In a stamping die for crimp terminals, two stations bend a flat barrel of 0.5 mm brass: first to a 90 degree vee at y -56, then to a U at y -80. I need the insert that forms the outside of both bends. Datum: die centre, die face z 0, y along the strip.

The barrel lies at x 0.8 to 6.2. The vee punch has a nose of R0.8. The U punch is 1.6 mm wide with R0.7 corners. Both stop at z 0.5, and the bend's underside must end at z 0. Their sprung carrier presses with 3.5 kN at most; above the insert it has a groove 4 mm deep at x 0.5 to 6.3.

Between strokes the strip travels over the insert, its underside at z 2.5. Lifters, 4.47 mm with 6 mm heads that stop at z -8, work at (8.5,-62), (8.5,-80) and (-2,-80).

The insert drops into a window 26 mm wide, y -88 to -48, corners R2, 18 deep, and must not shift by more than 0.01 mm. Strip guides, screwed to the die plate, lie on the die face over the insert's long edges, beyond x -9.1 and x 11.5, and hold it down. Yearly need 20, oiled strip.

The strip has to pass over whatever does the bending, so the height of the cheeks comes first. They stand 1.8 mm above the die face, which leaves 0.7 mm under the lifted strip. They cover only x 0.8 to 6.2, inside the groove above.

The U is 2.66 mm wide: the 1.6 mm punch, two thicknesses of brass, and 0.03 mm a side so that thick strip is not ironed. Its bottom corners are R1.2, the punch's 0.7 plus the strip. The vee's root is R1.3 for the same reason. Both grooves bottom at the die face. R0.4 rims let the wings slide in.

If all 3.5 kN bore on the barrel's floor, 3,500 / (5.4 x 1.6) = 405 MPa, which D2 at 60 HRC carries easily. The block is drilled soft, hardened and ground, then wire-cut from three sides. So the wire-cut faces run straight through. The outline leaves 0.003 mm a side in the window. Three stepped holes guide the lifters and stop their heads. The lifters' springs so push the insert up, and the strip guides over its edges keep it down.

The model, in OpenSCAD:

```openscad
// Forming insert. x and y are the die's; z = 0 is the insert's underside, so the die face is at z = 18.

$fn = 96;

CORE_8 = 6.8;
DIE_T = 18;
STRIP_T = 0.5;
FEED = 8;
PUNCH_R = 0.2;
CARRIER_X = 8.5;
BARREL_X = [0.8, 6.2];
PREBEND_Y = -7 * FEED;
BEND_Y = -10 * FEED;
BARREL_R = 0.8;
CHEEK_H = 1.8;
CHEEK_L = 7;
CHEEK_R = 0.4;
FORM_PLAY = 0.03;  // a side, so that the U does not iron thick strip
INSERT_W = 26;
INSERT_R = 2;
INSERT_PLAY = 0.003;  // a side; the wire skims each insert to its measured window
INSERT_Y = [-88, -48];
EJECTORS = [for (x = [-2, CARRIER_X]) [x, BEND_Y]];  // lifters that push the barrel out of the U by both ends
LIFTERS = [[CARRIER_X, -62], each EJECTORS];
LIFTER_D = 4.5;
LIFTER_GUIDE = 8;
eps = 0.01;

module holes(places, d, z0, z1) {
    for (place = places)
        translate([place[0], place[1], z0])
            cylinder(d = d, h = z1 - z0);
}

// The points of an arc of radius r that rounds corner b between a and c.
function arc(a, b, c, r) =
    let (
        u = (a - b) / norm(a - b),
        v = (c - b) / norm(c - b),
        angle = acos(u * v),
        centre = b + (u + v) / norm(u + v) * r / sin(angle / 2),
        start = b + u * r / tan(angle / 2) - centre,
        from = atan2(start[1], start[0]),
        turn = (180 - angle) * sign(cross(-u, v)),
        n = 2 * ceil($fn * abs(turn) / 720)
    )
    [for (i = [0:n]) centre + r * [cos(from + turn * i / n), sin(from + turn * i / n)]];

function xy(corner) = [corner[0], corner[1]];

// A face from corners [x, y, radius].
module outline(corners) {
    n = len(corners);
    polygon([
        for (i = [0:n - 1])
            each corners[i][2] == 0
                ? [xy(corners[i])]
                : arc(xy(corners[(i + n - 1) % n]), xy(corners[i]), xy(corners[(i + 1) % n]), corners[i][2])
    ]);
}

module insert_outline() {
    width = INSERT_W - 2 * INSERT_PLAY;
    length = INSERT_Y[1] - INSERT_Y[0] - 2 * INSERT_PLAY;
    translate([0, (INSERT_Y[0] + INSERT_Y[1]) / 2])
        offset(r = INSERT_R)
            square([width - 2 * INSERT_R, length - 2 * INSERT_R], center = true);
}

module lifter_holes() {
    holes(LIFTERS, LIFTER_D, -eps, DIE_T + eps);
    holes(LIFTERS, CORE_8, -eps, DIE_T - LIFTER_GUIDE);
}

// The forming insert's top in y and z: raised cheeks with a U, and with a vee of 90 degrees.
function form_profile() =
    let (
        r = BARREL_R + STRIP_T,
        top = DIE_T + CHEEK_H,
        half = CHEEK_L / 2,
        point = DIE_T - r * (sqrt(2) - 1),
        vee = [[point - top, top, CHEEK_R], [0, point, r], [top - point, top, CHEEK_R]],
        wall = r + FORM_PLAY,
        u = [[-wall, top, CHEEK_R], [-wall, DIE_T, r - 0.1], [wall, DIE_T, r - 0.1], [wall, top, CHEEK_R]]
    )
    [
        for (form = [[BEND_Y, u], [PREBEND_Y, vee]])
            for (p = [
                [-half, DIE_T, PUNCH_R], [-half, top, CHEEK_R],
                each form[1],
                [half, top, CHEEK_R], [half, DIE_T, PUNCH_R]
            ])
                [form[0] + p[0], p[1], p[2]]
    ];

// The cheeks, on a root that sinks into the insert.
module cheeks() {
    y0 = INSERT_Y[0] + INSERT_R;
    y1 = INSERT_Y[1] - INSERT_R;
    root = DIE_T - 1;
    translate([BARREL_X[0], 0, 0])
        rotate([90, 0, 90])
            linear_extrude(BARREL_X[1] - BARREL_X[0])
                outline([
                    [y0, root, 0], [y0, DIE_T, 0],
                    each form_profile(),
                    [y1, DIE_T, 0], [y1, root, 0]
                ]);
}

difference() {
    union() {
        linear_extrude(DIE_T) insert_outline();
        cheeks();
    }
    lifter_holes();
}
```
